Probes are held alongside the legs of our seabed lander by two-part clamps, two clamps to a probe. You're designing the half that goes on last. Eight a year.

Set your origin on the leg's axis. The leg is a 42.4 mm stainless tube; the probe, 60 mm across, runs parallel to it with its axis 72 mm away. The other half is there already. Its flat stops 1 mm short of the plane through both axes, and it has an M6 thread square to that plane, 31.6 mm from the leg's axis.

The heavier probe weighs 1.9 kg; count it double for a hard landing. One probe is titanium and must not touch the steel. The clamps sit in seawater for a year, and we want to swap a probe on the quay with one hex key.

An insulating clamp keeps titanium and steel apart without extra sleeves, so I use acetal. It takes up little water, doesn't corrode and is kind to the probe's surface. At eight a year it is milled from 20 mm plate.

One screw sits midway in the 20.8 mm between leg and probe and closes both grips. Its 6.6 mm hole leaves 7.1 mm to each bore. The walls round both bores are 7 mm too.

The flat stops 1 mm short of the plane of the axes, so 2 mm stay open between the halves and the screw's force goes into the tubes. Both bores are 0.06 mm under size, for contact all round. Each clamp carries only about 19 N, doubled, so friction is ample for the weight. A strong sideways pull can still turn the probe round the leg.

The outline follows the two tubes, with a 5 mm radius where the larger ring meets the straight part.

CAD program (FreeCAD, mm):

```python
"""Leg clamp."""

import math

import FreeCAD as App
import Part
from FreeCAD import Vector

LEG_D = 42.4
POLE_D = 30
SLIT = 2
CLAMP_WALL, CLAMP_T = 7, 20
CLAMP_GRIP = 0.06  # twin clamps are bored this much under what they hold
LEG_CLAMP_SPAN, POLE_CLAMP_SPAN, STRUT_CLAMP_SPAN, PROBE_D = 72, 85, 70, 60
DRIVE_D = 88
STRUT_D = 16
JUNCTION_D = 38
CLEAR = {3: 3.4, 4: 4.5, 5: 5.5, 6: 6.6, 8: 9, 10: 11}
Y = Vector(0, 1, 0)


TWINS = {"Leg clamp": (LEG_D, PROBE_D, LEG_CLAMP_SPAN), "Pole clamp": (POLE_D, DRIVE_D, POLE_CLAMP_SPAN), "Strut clamp": (STRUT_D, JUNCTION_D, STRUT_CLAMP_SPAN)}


def twin_bolt(tube, unit, span):
    """Where a twin clamp's bolt stands between the bores, and how high its seat lies."""
    return (tube / 2 + span - unit / 2) / 2, tube / 2 + CLAMP_WALL


def twin_clamp(tube, unit, span, hole):
    """One half of a clamp that holds a round unit beside a tube."""
    bolt, high = twin_bolt(tube, unit, span)
    outer = unit / 2 + CLAMP_WALL
    low = SLIT / 2
    z = -CLAMP_T / 2

    # the fillet between the bolt's seat and the round of the unit
    r = 5
    unit_centre = Vector(span, 0, z)
    centre = Vector(span - math.sqrt((outer + r) ** 2 - (high + r) ** 2), high + r, z)
    to_unit = (unit_centre - centre).normalize()
    halfway = (to_unit - Y).normalize()

    start = Vector(-math.sqrt(high ** 2 - low ** 2), low, z)
    seat_start = Vector(0, high, z)
    seat_end = centre - Y * r
    round_start = centre + to_unit * r
    end = Vector(span + math.sqrt(outer ** 2 - low ** 2), low, z)
    tube_mid = Vector(-high * math.sqrt(0.5), high * math.sqrt(0.5), z)

    profile = Part.Wire([
        Part.Arc(start, tube_mid, seat_start).toShape(),
        Part.LineSegment(seat_start, seat_end).toShape(),
        Part.Arc(seat_end, centre + halfway * r, round_start).toShape(),
        Part.Arc(round_start, Vector(span, outer, z), end).toShape(),
        Part.LineSegment(end, start).toShape(),
    ])
    half = Part.Face(profile).extrude(Vector(0, 0, CLAMP_T))

    half = half.cut(Part.makeCylinder((tube - CLAMP_GRIP) / 2, CLAMP_T + 2, Vector(0, 0, z - 1)))
    half = half.cut(Part.makeCylinder((unit - CLAMP_GRIP) / 2, CLAMP_T + 2, Vector(span, 0, z - 1)))
    return half.cut(Part.makeCylinder(hole / 2, high + 2, Vector(bolt, 0, 0), Y))


result = twin_clamp(*TWINS["Leg clamp"], CLEAR[6])
Part.show(result)
```
